- Finger nut that clamps a small solar panel to its bracket; pupils undo it without tools.
- It sits on the panel's face over a 3.2 mm hole. An M3 bolt, held from below, stands 4.7 mm out of that face.
- The next knob is 33 mm away, and a socket head 10 mm across is 20.5 mm away on the other side.
- The solar cells begin 16 mm from the bolt's axis, so don't shade them more than needed.
- Finger-tight only, but undone many times over the years.
- 40,000 a year for 20,000 cars.

Threads cut straight into plastic would wear with repeated use, so the ABS knob has a 4 mm bore for a brass M3 insert, pushed in hot from the foot. The bore is 6.5 mm deep, which leaves 1.8 mm beyond the end of the bolt, so the knob clamps the panel before the bolt can bottom.

The foot is 8 mm across, with 2 mm of wall around the bore. At 9 mm high it gives two fingertips a hold and stays low beside the cells. Twelve flutes, 0.3 to 0.4 mm deep, run up the upper half only, so the foot keeps a full round edge on the panel. They run out at the top, so the knob leaves its mould straight, helped by 1° of taper. The top edge is rounded by 0.6 mm.

CAD program (FreeCAD, mm):

```python
"""Knob."""

import math
import FreeCAD as App
import Part
from FreeCAD import Vector

DRAFT = 1
KNOB_D, KNOB_H, KNOB_FLUTES, KNOB_BORE_L = 8, 9, 12, 6.5
INSERT_D = 4


def lean(height, angle=DRAFT):
    """How far a drafted wall moves over a height."""
    return height * math.tan(math.radians(angle))


knob = Part.makeCone(KNOB_D / 2, KNOB_D / 2 - lean(KNOB_H), KNOB_H)
top_edges = [e for e in knob.Edges if e.CenterOfMass.z > KNOB_H - 0.01]
knob = knob.makeFillet(0.6, top_edges)

flute = Part.makeCone(0.6, 0.75, KNOB_H / 2, Vector(KNOB_D / 2 + 0.2, 0, KNOB_H / 2))
for i in range(KNOB_FLUTES):
    knob = knob.cut(flute.rotated(Vector(0, 0, 0), Vector(0, 0, 1), i * 360 / KNOB_FLUTES))

knob = knob.cut(Part.makeCylinder(INSERT_D / 2, KNOB_BORE_L))

result = knob
Part.show(result)
```
